- Carries the scale of a dash gauge, read at a glance by day and lit round its edge at night.
- Angles clockwise from twelve: boost 0 to 40 psi in tens at 60, 13, -33, -81 and -131 degrees; vacuum 10, 20 and 30 inHg at 83, 107 and 130; zero band 52 to 68. Mark every 2 units, except inside the zero band or within 3 degrees of it, with the tens heavier.
- Case: 50 mm bore, 1 mm wall. Notches in its mouth have floors 3.35 mm below the lip: 2.3 mm wide at 3 and 9 o'clock, 1 mm above centre; 3.3 mm wide at 12 and 6, 0.5 mm right of centre.
- A ring's legs press down in the same notches, reaching 2.54 mm below the lip. Its window has a radius of 19.55 mm.
- A 2.1 mm hub turns through the middle, up to 0.5 mm off centre. The pointer's tip has a radius of 18.6 mm.
- 20,000 a year; the shop can't print.

Without printing, the scale has to be cut. The dial is blanked from 0.8 mm 3003-H14 aluminium, held flat on a vacuum plate, engraved and painted white, and black is wiped into the grooves. Engraving 20,000 dials takes machine time, but it needs no printing.

One cutter makes every mark: a 60 degree V, 0.45 mm wide and 0.38 mm deep, which leaves 0.42 mm of metal. Heavy marks are two strokes side by side, 0.85 mm wide together. All ticks are 4.45 mm long over their round ends and run out under the ring, so their outer ends don't show.

The disc's 23 mm radius leaves 2 mm all round for light. Four tongues, 2 and 3 mm wide, reach out to radius 25.6 mm into the notches. They have 0.15 mm of play each side, and their offsets prevent wrong fitting. The 4.4 mm centre hole leaves 1.15 mm round the hub, more than its possible offset.

The model, in CadQuery:

```python
"""Dial."""

from math import cos, radians, sin
import cadquery as cq

TONGUE_R = 25.6
BOOST_MARKS, VACUUM_MARKS, ZERO_BAND = (60, 13, -33, -81, -131), (60, 83, 107, 130), (52, 68)
MAJOR_R, MAJOR_W, MINOR_R, MINOR_W = 16, 0.85, 17.2, 0.45
TICK_L, TICK_DEPTH = 4, 0.38
DIAL_R, DIAL_T, DIAL_HOLE = 23, 0.8, 4.4


def polar(radius, angle):
    return (radius * cos(radians(angle)), radius * sin(radians(angle)), 0)


MAJORS = [*BOOST_MARKS[1:], *ZERO_BAND, *VACUUM_MARKS[1:]]
MINORS = [a + (b - a) * k / 5 for marks in (BOOST_MARKS, VACUUM_MARKS) for a, b in zip(marks, marks[1:]) for k in range(1, 5)]
MINORS = [a for a in MINORS if not ZERO_BAND[0] - 3 < a < ZERO_BAND[1] + 3]
HEAVY = [side * (MAJOR_W - MINOR_W) / 2 for side in (1, -1)]
TICKS = [(MAJOR_R, side, 90 - a) for a in MAJORS for side in HEAVY]
TICKS += [(MINOR_R, 0, 90 - a) for a in MINORS]
ZERO_BAR_L = MAJOR_R * radians(ZERO_BAND[1] - ZERO_BAND[0])


def groove(length):
    """One engraved stroke, along +x."""
    return (
        cq.Workplane("XY", origin=(length / 2, 0, DIAL_T))
        .slot2D(length + MINOR_W, MINOR_W)
        .extrude(-TICK_DEPTH, taper=30)
    )


outline = (
    cq.Sketch()
    .circle(DIAL_R)
    .push([(0, 1)])
    .rect(2 * TONGUE_R, 2)
    .push([(0.5, 0)])
    .rect(3, 2 * TONGUE_R)
    .reset()
    .clean()
    .vertices()
    .fillet(DIAL_T / 2)
    .reset()
)

dial = (
    cq.Workplane("XY")
    .placeSketch(outline)
    .extrude(DIAL_T)
    .faces(">Z")
    .workplane(origin=(0, 0, DIAL_T))
    .hole(DIAL_HOLE)
)

tick = groove(TICK_L)
for radius, side, angle in TICKS:
    dial = dial.cut(tick.translate((radius, side, 0)).rotate((0, 0, 0), (0, 0, 1), angle))

zero_bar = groove(ZERO_BAR_L)
zero_start = polar(MAJOR_R + MINOR_W / 2, 90 - ZERO_BAND[0])
for side in HEAVY:
    dial = dial.cut(
        zero_bar.translate((0, side, 0))
        .rotate((0, 0, 0), (0, 0, 1), -BOOST_MARKS[0])
        .translate(zero_start)
    )

result = dial
```
